To roll its battery, an underwater glider needs a worm, 20 a year, that drives a bronze wheel of 40 right-hand teeth, module 1, with its axis 28 mm away and a 10 mm wide face. The gearmotor turns at 90 rpm with 0.25 N m on a 4 mm shaft with a flat; the wheel should turn at 10° a second or more, deliver up to 3 N m, and stay put with the power off. Along the worm's axis from the wheel's centre, a flanged 6 × 19 × 6 mm bearing lies 18.5 to 24.5 mm to one side and takes all thrust; an 8 × 12 × 3.5 mm bearing lies 15.5 to 19 mm to the other, where the motor's shaft reaches in to 10 mm. It runs greased in dry air.

A single start gives 40:1, so the wheel turns at 90 / 40 × 6 = 13.5° a second. On a 16 mm pitch diameter the lead angle is 3.6°, shallow enough for friction to lock it without a brake.

At 3 N m the wheel pushes along the worm with 3 / 0.02 = 150 N. A shoulder and an M5 stud with a nut clamp the 6 mm bearing's inner ring, so it takes that thrust both ways. At the other end an 8 mm journal presses into the small bearing, which carries only side load and spares the motor's shaft.

That end is bored 4 mm over the motor's shaft, and an M3 set screw bears on the flat.

The thread is 18 mm long, enough to span the mesh. C45 steel runs well on bronze. Worm, hub journal and bore are cut in one chucking to limit runout.

CAD program (build123d, mm):

```python
"""Worm. Single start, right hand."""

from math import cos, pi, radians, sin, tan
from typing import NamedTuple
from build123d import *

WORM_MODULE = 1
WORM_D = 16
WORM_L = 18
WORM_LEAD = pi * WORM_MODULE
WORM_ROOT_GAP = 0.7
SEAT_Y = (-23, 22)
SEAT_CHEEKS = (7, 6.5)
STARBOARD = (0, -1, 0)
DOWN = (0, 0, -1)
MINUS_Y = STARBOARD
MINUS_Z = DOWN
COARSE = {2.5: 0.45, 3: 0.5, 4: 0.7, 5: 0.8, 6: 1}
BEARINGS = {"608": (8, 12.5, 22, 7), "626": (6, 10.2, 19, 6), "6806": (30, 34.2, 42, 7), "1201": (12, 18.5, 32, 10), "6901": (12, 15.8, 24, 6), "MR128": (8, 9.1, 12, 3.5)}  # bore, inner ring, outside, width
POINT = tan(radians(31))  # height of a drill's point over its radius


class Drilled(NamedTuple):
    """A hole from its mouth inward. kind: drill, flat, ream or tap. depth: of the full diameter. sink: the countersink's diameter."""
    at: tuple
    along: tuple
    d: float
    depth: float
    kind: str = "drill"
    through: bool = True
    sink: float = 0
    pitch: float = 0
    thread: float = 0

    @property
    def core(self):
        return round(self.d - self.pitch + 0.01, 1) if self.pitch else self.d

    @property
    def mouth(self):
        return Location(Plane(self.at, z_dir=-Vector(self.along)))


def tapped(at, along, size, thread, pitch=None, through=False):
    pitch = pitch or COARSE[size]
    return Drilled(at, along, size, thread + (0 if through else 2 * pitch), "tap", through, 0, pitch, thread)


def polar(r, count, start=0):
    return [(r * cos(radians(start + 360 * k / count)), r * sin(radians(start + 360 * k / count))) for k in range(count)]


def contour(*points):
    """Half section for a revolve about z, from (radius, z) or (radius, z, chamfer)."""
    outline = []
    for before, here, after in zip((points[-1], *points), points, (*points[1:], points[0])):
        spot = Vector(*here[:2])
        outline += [spot + (Vector(*other[:2]) - spot).normalized() * here[2] for other in (before, after)] if len(here) > 2 else [spot]
    return Face(Wire.make_polygon([(p.X, 0, p.Y) for p in outline]))


def stud(size, length, z=0):
    """A threaded end below z, with its relief."""
    return [(0, z - length), (size / 2, z - length, 0.6), (size / 2, z - 2), (size / 2 - 0.7, z - 2), (size / 2 - 0.7, z)]


def drill(*tables, lead=1.0):
    """Cuts holes into the part being built; lead clears a curved or sunken mouth."""
    cutters = []
    for hole in (hole for table in tables for hole in table):
        r, deep = hole.core / 2, hole.depth + 0.5 * hole.through
        side = [(r, lead)]
        if hole.sink:
            side = [(hole.sink / 2, lead), (hole.sink / 2, 0), (r, r - hole.sink / 2)]
        elif hole.thread >= hole.depth:
            side, r = [(hole.d / 2, lead)], hole.d / 2
        elif hole.thread:
            side = [(hole.d / 2, lead), (hole.d / 2, -hole.thread), (r, -hole.thread)]
        tip = 0 if hole.through or hole.kind == "flat" else r * POINT
        cutters.append(Solid.revolve(contour((0, lead), *side, (r, -deep), (0, -deep - tip)), 360, Axis.Z).moved(hole.mouth))
    add(cutters, mode=Mode.SUBTRACT)


class Gearmotor(NamedTuple):
    d: float
    gear: float
    can: float
    shaft: float
    flat: float
    cut: float
    reach: float
    boss: float
    bolt_circle: float
    screw: float
    deep: float

    @property
    def bolts(self):
        return polar(self.bolt_circle / 2, 4, 45)

    @property
    def taps(self):
        return [Drilled((*p, 0), MINUS_Z, self.screw, self.deep, "flat", False, 0, COARSE[self.screw], self.deep) for p in self.bolts]


SMALL_MOTOR = Gearmotor(22, 21.7, 32, 4, 3.5, 8, 12, 12, 17, 2.5, 4)
WORM_FLANGE_T = 1.5
HUB_BEARING_Y = SEAT_Y[1] - SEAT_CHEEKS[1]
WORM_HUB_END, WORM_END = HUB_BEARING_Y - 0.5, HUB_BEARING_Y + BEARINGS["MR128"][3]
WORM_JOURNAL = [(4.5, WORM_HUB_END), (4.5, HUB_BEARING_Y), (4.002, HUB_BEARING_Y), (4.002, WORM_END, 0.3), (0, WORM_END)]  # 8 k5, behind a shoulder for the inner ring alone
WORM_TAP = [tapped((0, 5.5, 12), MINUS_Y, 3, 4, through=True)]
WORM_BORE = [Drilled((0, 0, WORM_END), MINUS_Z, SMALL_MOTOR.shaft, 11, "ream", False)]
WORM_BEARING_Y, WORM_STUD_L = SEAT_Y[0] - WORM_FLANGE_T, 9
WORM_STUD_Y = WORM_BEARING_Y + 1.8
WORM_BLANK = [*stud(5, WORM_STUD_L, WORM_STUD_Y), (2.995, WORM_STUD_Y, 0.2), (2.995, WORM_BEARING_Y + 6), (4.75, WORM_BEARING_Y + 6), (4.75, -WORM_L / 2), (WORM_D / 2 + WORM_MODULE, -WORM_L / 2, 1.5),
              (WORM_D / 2 + WORM_MODULE, WORM_L / 2, 1.5), (5.5, WORM_L / 2), (5.5, WORM_HUB_END, 0.3), *WORM_JOURNAL]

root, height = WORM_D / 2 - 1.25 * WORM_MODULE, 2.5 * WORM_MODULE
narrow, wide = WORM_ROOT_GAP / 2, WORM_ROOT_GAP / 2 + height * tan(radians(20))
with BuildPart() as turn:
    with BuildLine():
        Helix(WORM_LEAD, WORM_LEAD, root)
    sweep(contour((root, -narrow), (root + height, -wide), (root + height, wide), (root, narrow)), is_frenet=True)
with BuildPart() as worm:
    revolve(contour(*WORM_BLANK), Axis.Z)
    for k in range(-4, 4):
        add(turn.part.moved(Location((0, 0, k * WORM_LEAD), (0, 0, 90))), mode=Mode.SUBTRACT)
    drill(WORM_BORE, WORM_TAP)

result = worm.part
```
